Design the bearing for the upper journal of a valve actuator's shaft. End stops just below it push the shaft sideways at the end of each quarter turn.

- Journal: nickel-plated steel, Ø40 mm, from 2.3 mm below the housing's inner ceiling to 15.6 mm above it.
- Housing: aluminium, seat Ø48 mm, 16.2 mm deep from the ceiling, entered from below. A crossing cylinder bore leaves the ceiling only beyond 27 mm to either side of the shaft axis and cuts away the seat's mouth; on the side that takes the push the wall starts 1.3 mm up.
- A steel cam turns with the shaft 1.8 mm below the ceiling. It must not rub on the housing if the shaft is pushed up.
- Sideways load: up to 5.2 kN at each end of the swing, 12.5 kN at worst, with the shaft at rest.
- Greased for life, -20 to +80 °C.
- 3,000 a year.

The load comes when the shaft stands still, so pressure matters more than speed. The bush is 17.2 mm long and bears on about 16 mm: 5,200 / (40 × 16) = 8 MPa in normal use and 20 MPa at worst. Only 13.4 mm is backed by the housing on the loaded side, which makes the worst case 23 MPa. Acetal slides well on plated steel and carries this at rest.

A moulded bush would need draft and would bear at one end. It is turned from tube in one chucking instead, so bore and outside are straight and true to each other.

- Outside 48.08 mm: a light press fit in the seat.
- Bore 40.25 mm: pressing closes it and leaves about 0.15 mm of play, so it does not seize when warm.
- A flange of 62 × 1.5 mm reaches what is left of the ceiling and lies against it. It keeps the cam off the aluminium and leaves it 0.3 mm of clearance.
- Chamfers at the upper outside edge and the lower bore edge lead the bush into its seat and the shaft into the bush.

The model, in OpenSCAD:

```openscad
// Upper bush. Bears the end stops' push on 40 x 16 mm: 8 MPa in normal use, 20 MPa at worst.
// z = 0 is the underside of the flange, 1.5 mm below the housing's ceiling; z points up.

$fn = 96;

BUSH_SEAT_D = 48;
JOURNAL_D = 40;
EDGE = 0.5;  // chamfers

// upper bush: pressed in, it has 0.15 of play, 0.1 at 80 C
BUSH_D = BUSH_SEAT_D + 0.08;
BUSH_BORE = JOURNAL_D + 0.25;
BUSH_H = 17.2;

// its flange is the inner thrust bearing
BUSH_FLANGE_D = 62;
BUSH_FLANGE_T = 1.5;

outside = BUSH_D / 2;
inside = BUSH_BORE / 2;
flange = BUSH_FLANGE_D / 2;

rotate_extrude()
    polygon([
        [inside + EDGE, 0],
        [flange, 0],
        [flange, BUSH_FLANGE_T],
        [outside, BUSH_FLANGE_T],
        [outside, BUSH_H - 2 * EDGE],
        [outside - EDGE, BUSH_H],
        [inside, BUSH_H],
        [inside, EDGE]
    ]);
```
